The front wheels of a welding tractor hang on steel tubes that live welding wire may touch. Where a tube is clamped to the frame, it needs a lining that carries load but no current.

- Tube: 18 outside.
- Clamp: split, bored 21 H7, each gripping land 41 long.
- The voltage is at most 56 V; flux dust settles on everything.
- At worst one lining alone holds its tube against a bending moment of 80 N m.
- The tube is sometimes drawn through the clamp and back, and the lining must travel with it.
- 800 a year.

The gap between tube and clamp leaves only about 1.4 mm of wall. In that space the material must insulate and must not creep under a clamp. Phenolic laminate does both, and it can be bought as tube, so little is left to turn.

The moment of 80 N m over one land gives a peak pressure of 6 x 80,000 / (18 x 41²) = 16 MPa, which laminate bears easily.

The bore is 18.1, which leaves room for the glue that makes the sleeve travel with its tube. The outside is 20.96, so it slides in the open clamp and is gripped once the clamp closes. I make it 45 long, 2 more than the land at each end, so that a film of dust cannot bridge clamp and tube directly at the edge. The ends are chamfered by 0.3.

CAD program (build123d, mm):

```python
"""Tube sleeve."""

import functools
import math
from build123d import *

WORM_PLAY = 0.2
PITCH = {2.5: 0.45, 3: 0.5, 4: 0.7, 5: 0.8, 6: 1, 8: 1.25, 10: 1.5, 12: 1.75, 16: 2, 20: 1.5}
KEY = {3: (1.8, 1.4), 4: (2.5, 1.8), 6: (3.5, 2.8)}  # DIN 6885 A: depth in the shaft, depth in the hub
X, Y, Z = (1, 0, 0), (0, 1, 0), (0, 0, 1)


def at(point, axis=Z, turn=0, x=None):
    """A place whose z is axis."""
    return Location(Plane(point, x or (Y if axis[0] else X), axis)) * Rot(0, 0, turn)


def outline(points, plane=Plane.XY):
    """A closed outline through (a, b), or (a, b, radius) at a rounded corner."""
    with BuildSketch(plane) as sketch:
        with BuildLine():
            Polyline(*[p[:2] for p in points], close=True)
        make_face()
        for a, b, r in (p for p in points if len(p) > 2):
            fillet(sketch.vertices().sort_by_distance((a, b, 0))[0], r)
    return sketch.sketch


def disc(d, centre=(0, 0), plane=Plane.XY):
    with BuildSketch(plane) as sketch:
        with Locations(centre):
            Circle(d / 2)
    return sketch.sketch


def plane_z(z):
    return Plane.XY.offset(z)


def stepped(z, steps, bore=(), chamfer=0.5):
    """Half section (r, z) of a turned piece from z on. steps and bore: (diameter, where it ends), or for a cone (first diameter, last diameter, where it ends)."""
    def chain(rows, side):
        points, start = [], z
        for *d, end in rows:
            points += [p for p in ((d[0] / 2, start), (d[-1] / 2, end)) if p not in points[-1:]]
            start = end
        (r0, z0), (r1, z1) = points[0], points[-1]
        first = [(r0 - side * chamfer, z0), (r0, z0 + chamfer)] if r0 and chamfer else points[:1]
        last = [(r1, z1 - chamfer), (r1 - side * chamfer, z1)] if r1 and chamfer else points[-1:]
        return first + points[1:-1] + last
    return chain(steps, 1) + chain(bore or [(0, steps[-1][1])], -1)[::-1]


def half_section(points):
    return outline(points, Plane.XZ)


LEAD_INS = {"ream": 0.4, "bore": 0.4, "funnel": 1.5}


def core_size(d):
    return round(round((d - PITCH[d]) / 0.1 + 0.01) * 0.1, 1)


def hole_body(h):
    r, mouth = h.d / 2, LEAD_INS.get(h.kind)
    wall = [(r + mouth, 0), (r, -mouth), (r, -h.depth)] if mouth else [(r, 0), (r, -h.depth)]
    if not h.through and h.kind == "tap":
        wall += [(core_size(h.d) / 2, -h.depth), (core_size(h.d) / 2, -h.depth - 2 * PITCH[h.d])]
    if not h.through and h.kind == "ream":
        wall += [(r - 0.1, -h.depth), (r - 0.1, -h.depth - 1)]
    point = 0 if h.through or h.kind in ("flat", "bore") else 0.36 * wall[-1][0]
    with BuildPart() as body:
        revolve(half_section([(0, 0), *wall, (0, wall[-1][1] - point)]), Axis.Z)
    return at(h.at, h.axis) * body.part


def cut_holes(rows):
    for h in rows:
        add(hole_body(h), mode=Mode.SUBTRACT)


def cut_keyways(rows):
    for k in rows:
        deep = KEY[k.w][0]
        with BuildSketch(Plane((k.side * (k.d / 2 - deep), 0, k.z), Z, (k.side, 0, 0)), mode=Mode.PRIVATE) as slot:
            SlotOverall(k.length, k.w)
        extrude(slot.sketch, deep + k.shoulder + 0.1, mode=Mode.SUBTRACT)


def pitch_d(s):
    return s.m * s.z / math.cos(math.radians(s.helix))


def worm_d(s):
    """Tip, pitch and root diameter of a stage's worm."""
    d = 2 * s.centres - pitch_d(s)
    return round(d + 2 * s.m - 0.1, 1), d, d - 2.5 * s.m


def lead(s):
    return s.starts * math.pi * s.m / math.cos(math.radians(s.helix))


def groove_floor(s):
    return lead(s) / s.starts / 2 + WORM_PLAY - 2.5 * s.m * math.tan(math.radians(20))


@functools.cache
def worm_thread(s, hand=1):
    """A stage's worm about z = 0, where a groove lies on +x."""
    tip, _, root = worm_d(s)
    floor, over = groove_floor(s) / 2, tip / 2 + 0.2
    mouth = floor + (over - root / 2) * math.tan(math.radians(20))
    section = half_section([(root / 2, -floor), (over, -mouth), (over, mouth), (root / 2, floor)]).face()
    groove = Solid.sweep(section, Wire(Helix(lead(s), lead(s), tip / 2, lefthand=hand < 0, mode=Mode.PRIVATE).edges()), is_frenet=True)
    body = Rot(0, 0, 37) * Solid.make_cylinder(tip / 2, s.length, plane_z(-s.length / 2))
    step = lead(s) / s.starts
    count = math.ceil((s.length / 2 + mouth) / step)
    for k in range(1 - count - s.starts, count):
        body = body.cut(Pos(0, 0, k * step) * groove)
    return body.solid()


def cut_worms(rows):
    for w in rows:
        extrude(disc(worm_d(w.stage)[0] + 1, plane=plane_z(w.z - w.stage.length / 2)), w.stage.length, mode=Mode.SUBTRACT)
        add(Pos(0, 0, w.z) * worm_thread(w.stage, w.hand))


TUBE_D = 18
CLAMP_HALF = 51
CLAMP_GAP = 10
SLEEVE_D, SLEEVE_OUT = 21, 2  # laminate sleeves part the tubes from the chassis, so that the wire draws no current if it touches one
SLEEVE_L = CLAMP_HALF - CLAMP_GAP + 2 * SLEEVE_OUT
TUBE_SLEEVE = stepped(0, [(SLEEVE_D - 0.04, SLEEVE_L)], [(TUBE_D + 0.1, SLEEVE_L)], 0.3)
profile = TUBE_SLEEVE
bores = ()
keyways = ()
worms = ()

with BuildPart() as piece:
    revolve(half_section(profile), Axis.Z)
    cut_worms(worms)
    cut_keyways(keyways)
    cut_holes(bores)

result = piece.part
```
